Two of these a year join an underwater arm's turning waist to its shoulder joint. The datum is the waist hub's top face and axis. The hub has a 30 mm pilot and, on a 52 mm circle, eight M6 threads from 22.5° and 6 mm dowels, 8 mm proud, at 0° (right, as seen from the front), 90° (rear) and 180°. The shoulder joint is a can 124 mm across, its axis crosswise 86.5 mm above the hub. Its flat foot faces rearward 68 mm behind the waist's axis, with four M8 threads on a 44 mm square. When the arm leans fully forward, its web comes down to 17 mm above datum at 42 mm ahead of the axis, and to 11 mm at 55 mm ahead. The arm's cheeks leave 129 mm of width. An electronics can hangs on both flanks by M6 screws, 78 mm behind the axis and 37.5 and 61.5 mm up. A 10 mm stop pin points down, 45 mm to the right of the axis and 57.5 mm behind it. A zinc button anode, 25 mm across, sits on a bare spot in the middle of the part's rear face, 16 mm above datum, and its M5 screw reaches 8 mm into the part. The shoulder's peak torque is 372 N m, and so is the waist's.

The hub's face is level and the joint's foot upright, so the natural shape is an L. I mill it from one 6061 block, which keeps both faces square without a joint between them.

Both legs are 20 mm thick and 110 mm wide. The upright takes the shoulder's 372 N m as bending. Across a row of two 9 mm screw holes the section modulus is 92 × 20² / 6 = 6,130 mm³, which gives 61 MPa. An 11 mm radius in the inner corner suits the cutter and spreads the stress.

The floor stays 4.5 mm below the can. Its front slopes from 20 mm down to 4 mm, because the arm's web would otherwise strike it at full lean.

The M6 heads are sunk 8 mm and leave 12 mm of grip. The dowel holes are reamed to 6.02 mm, which can leave an m6 pin as little as 0.008 mm of play. A position zone of 0.02 mm for each hole, here and in the hub, isn't enough for that: two opposite pins could be 0.04 mm out and bind. So both parts' holes stay at 5.8 mm until the part is screwed to its hub without the pins. Each pair is then reamed together to 5.99 mm, and the part's holes alone are opened to 6.02 mm. That way the part slips on and all three pins share the peak load. The stop pin's hole is blind, 13.5 mm deep.

The part in FreeCAD (millimetres):

```python
"""Pedestal."""

import math
import FreeCAD as App
import Part
from FreeCAD import Vector

FRAME_TOP = 488
CUTTER_R = 11  # inside corners of deep pockets
DOWEL_PLAY = 0.02
BUTTON = dict(screw=8)
PEDESTAL_ANODE = (0, 16)
LARGE = dict(length=126, foot=68, foot_m=8, foot_pitch=44, pilot=30, out_m=6, out_pcd=52, out_n=8, dowel=6)
STAND_OFF = 1.5
SHOULDER_Z = 713
BASE_T = 10
WAIST_Z = FRAME_TOP + BASE_T + 1 + LARGE["length"]  # the waist can's upper face
PEDESTAL_W, PEDESTAL_FRONT, PEDESTAL_T, PEDESTAL_TOP = 110, 55, 20, 35
PEDESTAL_BEVEL, PEDESTAL_TOE = 24, 4  # the shoulder's web dips here when the arm reaches for the seabed
STOP_R = 73
STOP_D = 10
STOP_ANGLE = 52
SHOULDER_UP = SHOULDER_Z - WAIST_Z - STAND_OFF
ARM_CAN_Y, ARM_CAN_DROP = 161, 37
RING_REACH = 83
RING_PITCH = 24
PITCH = {2.5: 0.45, 3: 0.5, 4: 0.7, 5: 0.8, 6: 1, 8: 1.25, 10: 1.5, 12: 1.75}
CLEAR = {2.5: 2.9, 3: 3.4, 4: 4.5, 5: 5.5, 6: 6.6, 8: 9, 10: 11}
COUNTERBORE = {3: 6, 4: 7.6, 5: 9.5, 6: 11, 8: 14}
CENTRE = [(0, 0)]


def polar(r, angle):
    return (r * math.cos(math.radians(angle)), r * math.sin(math.radians(angle)))


def circle_of(pcd, count, start=0):
    return [polar(pcd / 2, start + 360 * k / count) for k in range(count)]


def corners(w, h, x=0, y=0):
    return [(x + a * w / 2, y + b * h / 2) for a in (-1, 1) for b in (-1, 1)]


def top(z):
    return App.Placement(Vector(0, 0, z), App.Rotation())


def bottom(z):
    """A face that looks down; its y runs the other way."""
    return App.Placement(Vector(0, 0, z), App.Rotation(Vector(1, 0, 0), 180))


def side_x(x):
    """A face that looks away from the origin along x; spots on it are (y, z) on the right and (-y, z) on the left."""
    s = math.copysign(1, x)
    return App.Placement(Vector(x, 0, 0), App.Rotation(Vector(0, s, 0), Vector(0, 0, 1), Vector(s, 0, 0), "ZXY"))


def side_y(y):
    """A face that looks away from the origin along y; spots on it are (x, z) in front and (-x, z) behind."""
    s = math.copysign(1, y)
    return App.Placement(Vector(0, y, 0), App.Rotation(Vector(-s, 0, 0), Vector(0, 0, 1), Vector(0, s, 0), "ZXY"))


def outline(*points, x=0):
    """A polygon; a third number rounds that corner."""
    spots = [Vector(x, p[0], p[1]) for p in points]
    bends = []
    for k, p in enumerate(points):
        corner = spots[k]
        if len(p) == 2:
            bends.append([corner])
            continue
        r = p[2]
        a = (spots[k - 1] - corner).normalize()
        b = (spots[(k + 1) % len(spots)] - corner).normalize()
        half = a.getAngle(b) / 2
        start = corner + a * (r / math.tan(half))
        middle = corner + (a + b).normalize() * (r / math.sin(half) - r)
        end = corner + b * (r / math.tan(half))
        bends.append([start, middle, end])
    edges = []
    for k, bend in enumerate(bends):
        edges.append(Part.LineSegment(bends[k - 1][-1], bend[0]).toShape())
        if len(bend) == 3:
            edges.append(Part.Arc(*bend).toShape())
    return Part.Face(Part.Wire(edges))


def drill(face, spots, d, depth):
    inward = face.Rotation.multVec(Vector(0, 0, -1))
    return [Part.makeCylinder(d / 2, depth, face.multVec(Vector(x, y, 0)), inward) for x, y in spots]


def tap(face, spots, m, engaged):
    """Blind threads, drilled about three pitches deeper than the screws reach."""
    return drill(face, spots, m, math.ceil(2 * (engaged + 3 * PITCH[m])) / 2)


def counterbore(face, spots, m, depth, sunk=None):
    return drill(face, spots, CLEAR[m], depth) + drill(face, spots, COUNTERBORE[m], sunk or m + 0.2)


def hub_screws(j):
    return circle_of(j["out_pcd"], j["out_n"], 180 / j["out_n"])


def hub_dowels(j):
    """The screws' grip carries the rated torque. Three dowels between them carry the peak at 170 MPa or less, and fit the link one way only."""
    return [polar(j["out_pcd"] / 2, a) for a in (0, 360 / j["out_n"] * math.ceil(j["out_n"] / 4), 180)]


STOP_PIN = polar(STOP_R, -STOP_ANGLE)  # seen from below
RING_SCREWS = [(ARM_CAN_Y - RING_REACH, SHOULDER_UP - ARM_CAN_DROP + s * RING_PITCH / 2) for s in (-1, 1)]

j = LARGE
back, high = j["foot"] + PEDESTAL_T, SHOULDER_UP + PEDESTAL_TOP
profile = outline(
    (-PEDESTAL_FRONT, 0), (back, 0), (back, high, 8), (j["foot"], high), (j["foot"], PEDESTAL_T, CUTTER_R),
    (PEDESTAL_BEVEL - PEDESTAL_FRONT, PEDESTAL_T), (-PEDESTAL_FRONT, PEDESTAL_TOE), x=-PEDESTAL_W / 2)
pedestal = profile.extrude(Vector(PEDESTAL_W, 0, 0))

holes = drill(top(PEDESTAL_T), CENTRE, j["pilot"], PEDESTAL_T)
holes += counterbore(top(PEDESTAL_T), hub_screws(j), j["out_m"], PEDESTAL_T, 8)
holes += drill(top(PEDESTAL_T), hub_dowels(j), j["dowel"] + DOWEL_PLAY, PEDESTAL_T)
holes += drill(bottom(0), [STOP_PIN], STOP_D, 13.5)
holes += tap(side_y(back), [PEDESTAL_ANODE], 5, BUTTON["screw"])
holes += drill(side_y(back), corners(j["foot_pitch"], j["foot_pitch"], 0, SHOULDER_UP), CLEAR[j["foot_m"]], PEDESTAL_T)
for s in (-1, 1):
    holes += tap(side_x(s * PEDESTAL_W / 2), [(s * y, z) for y, z in RING_SCREWS], 6, 10)

result = pedestal.cut(holes)
Part.show(result)
```
